This propeller turns anticlockwise, seen from above, on a toy quadcopter; 100,000 are needed a year. It hovers at up to 4,000 rpm and should lift 2.6 N at 4,900 rpm. Heights count from the top of the upper rotor bearing, whose inner ring is 5.6 mm across and carries the hub. The 4 mm shaft has a 0.4 mm deep flat from 12 to 19.9 mm, where it ends in a shoulder. A 9 mm washer and nut nip the hub at 20 mm, and a spinner with a 13 mm inner rim covers them. Below, the pod's neck reaches 8.5 mm and has a 9.4 mm bore. The arm's spikes reach 6 mm, and the guard 9 mm near a 120 mm radius. The next rotor stands 260 mm away. Blades strike grass, and owners replace them.

A large, slow propeller needs least power, so the diameter is 240 mm, leaving 20 mm to the next rotor's tips. ABS is cheap and stiff enough at these loads.

The two blades are widest, 28 mm, at a 30 mm radius and narrow to 15 mm at 108 mm. Their angle falls from about 20° to 9°, because the outer parts move faster. Thickness falls from 2 to 1.2 mm over the same span. Half the lift, 1.3 N at 84 mm, bends the 30 mm section with about 6 MPa. Edges are 0.9 mm thick, so they fill and are less sharp.

A stem reaches down through the pod's neck and stands on the bearing's ring, so height does not depend on the D-shaped bore, which only drives. The stem's top is 0.1 mm above the shaft's shoulder, which limits the nut's squeeze. The hub is hollow, with webs toward the blades, and a raised rim centres the spinner.

The model, in build123d:

```python
"""Propeller CCW. The top of the upper bearing, from which heights count, lies at z = 156; z points up."""

import math
from functools import cache
from build123d import *

DRAFT = 1
CORE_DRAFT = 0.6  # ribs, bosses and bores
BEARING_WIDTH = 4
BEARING_RING = 5.6
BEARING_LEVELS = [128, 152]
SHAFT_D = 4
FLAT_FROM = 168
FLAT_DEPTH = 0.4
FLAT_RUN_OUT = 0.5
BLADE_ROWS = [(5, 4.5, 173.5, -5, 167.5, 3.2), (16, 8.5, 175, -10.5, 165.8, 2.6), (30, 12.5, 175.3, -14, 165.8, 2), (45, 12, 174.8, -13.3, 166.8, 1.8),
              (65, 10.5, 174.2, -11.5, 169, 1.5), (90, 8.6, 174, -9.3, 170.7, 1.3), (108, 7.2, 174.2, -7.7, 171.9, 1.2), (121, 6, 174.4, -6.5, 172.6, 1.1)]
PROP_R, BLADE_EDGE, CAMBER = 120, 0.9, 0.04
HUB_R, HUB_FOOT, HUB_WAIST, HUB_TOP, SPIGOT_R, SPIGOT_HEIGHT = 8.8, 165.5, 170.5, 176, 6.3, 1.5
SUBTRACT, INTERSECT = Mode.SUBTRACT, Mode.INTERSECT


def tan(degrees):
    return math.tan(math.radians(degrees))


def oblong(x0, x1, y0, y1):
    return [(x0, y0), (x1, y0), (x1, y1), (x0, y1)]


def outline(points, z, inset=0):
    """The corners of a polygon at height z, drawn in by inset."""
    p = [Vector(x, y, z) for x, y in points]
    up = Vector(0, 0, sum(a.cross(b).Z for a, b in zip(p, p[1:] + p[:1]))).normalized()
    inward = [up.cross(b - a).normalized() for a, b in zip(p, p[1:] + p[:1])]
    return [c + (m + n) * (inset / (1 + m.dot(n))) for c, m, n in zip(p, inward[-1:] + inward, inward)]


def faceted(first, second):
    """A solid of flat faces between two polygons."""
    first, second, facets = [Vector(p) for p in first], [Vector(p) for p in second], []
    for a, b, c, d in zip(first, first[1:] + first[:1], second[1:] + second[:1], second):
        if abs((b - a).cross(c - a).normalized().dot(d - a)) < 1e-8:
            facets.append((a, b, c, d))
        else:
            facets += [(a, b, c), (a, c, d)] if (c - a).length < (d - b).length else [(a, b, d), (b, c, d)]
    return Solid(Shell([Face(Wire.make_polygon(facet)) for facet in [first, second, *facets]]))


def slab(points, root, tip, draft=DRAFT, inset=0, radius=0):
    """An outline extruded from z = root, narrowing toward z = tip."""
    if not radius:
        return faceted(outline(points, root, inset), outline(points, tip, inset + abs(tip - root) * tan(draft)))
    face, way = Face(Wire.make_polygon(outline(points, root, inset))), Vector(0, 0, tip - root)
    face = face.fillet_2d(radius - inset, face.vertices())
    return Solid.extrude_taper(face if face.normal_at().dot(way) > 0 else -face, way, draft) if draft else Solid.extrude(face, way)


def peg(d, root, tip, at=(0, 0), draft=CORE_DRAFT):
    """A round boss or core pin, d across at z = tip and thicker toward z = root."""
    plane, length = Plane((*at, root), z_dir=(0, 0, tip - root)), abs(tip - root)
    return Solid.make_cone(d / 2 + length * tan(draft), d / 2, length, plane) if draft else Solid.make_cylinder(d / 2, length, plane)


def turned(profile, at=(0, 0)):
    """A profile of (radius, z) revolved about an upright axis."""
    return Solid.revolve(Face(Wire.make_polygon([(r, 0, z) for r, z in profile])), 360, Axis.Z).translate((*at, 0))


def blade(hand):
    """One blade along +x; hand is 1 for a rotor that turns anticlockwise."""
    sections = []
    for r, lead_y, lead_z, trail_y, trail_z, thickness in BLADE_ROWS:
        lead, trail, up = Vector(r, hand * lead_y, lead_z), Vector(r, hand * trail_y, trail_z), Vector(0, 0, 0.5)
        middle = (lead + trail) / 2 + up * (2 * CAMBER * (lead_y - trail_y))
        top, under = ([lead + up * s * BLADE_EDGE, middle + up * s * thickness, trail + up * s * BLADE_EDGE] for s in (1, -1))
        sections.append(Wire([Edge.make_spline(top, parameters=[0, 1, 2]), Edge.make_line(top[2], under[2]), Edge.make_spline(under[::-1], parameters=[0, 1, 2]), Edge.make_line(under[0], top[0])]))
    return Solid.make_loft(sections)


@cache
def make_propeller(hand):
    """Its stem stands on the upper bearing's inner ring; the flat in its bore only drives it."""
    stem, ledge, bore, spigot_top = BEARING_LEVELS[1] + BEARING_WIDTH, FLAT_FROM + FLAT_RUN_OUT, SHAFT_D / 2 + 0.03, HUB_TOP + SPIGOT_HEIGHT
    with BuildPart() as propeller:
        with PolarLocations(0, 2):
            add(blade(hand))
        add(peg(2 * PROP_R, 160, 180, draft=0), mode=INTERSECT)
        add(turned([(0, HUB_FOOT), (HUB_R - 0.1, HUB_FOOT), (HUB_R, HUB_WAIST), (HUB_R - 0.1, HUB_TOP - 0.5), (HUB_R - 0.6, HUB_TOP), (SPIGOT_R, HUB_TOP), (SPIGOT_R, spigot_top - 0.4),
                    (SPIGOT_R - 0.4, spigot_top), (SPIGOT_R - 1.3, spigot_top), (SPIGOT_R - 1.4, HUB_TOP), (0, HUB_TOP)]))
        add(peg(2 * HUB_R - 3.8, HUB_FOOT - 1, HUB_TOP - 2, draft=DRAFT), mode=SUBTRACT)
        add(turned([(0, stem), (BEARING_RING / 2, stem), (3.5, stem + 1), (3.8, HUB_TOP - 1), (0, HUB_TOP - 1)]))
        add(slab(oblong(0.8 - HUB_R, HUB_R - 0.8, -0.7, 0.7), HUB_TOP - 1, HUB_FOOT + 1, CORE_DRAFT))  # webs to the blades
        add(turned([(0, stem), (bore + 0.25, stem), (bore + 0.12, stem + 0.3), (bore, ledge), (0, ledge)]), mode=SUBTRACT)
        with BuildSketch(Plane.XY.offset(ledge)):
            Circle(bore)
            with Locations((0, bore - FLAT_DEPTH)):
                Rectangle(SHAFT_D, 1, align=(Align.CENTER, Align.MIN), mode=SUBTRACT)
        extrude(amount=HUB_TOP - ledge, taper=-CORE_DRAFT, mode=SUBTRACT)
    return propeller.part


result = make_propeller(1)
```
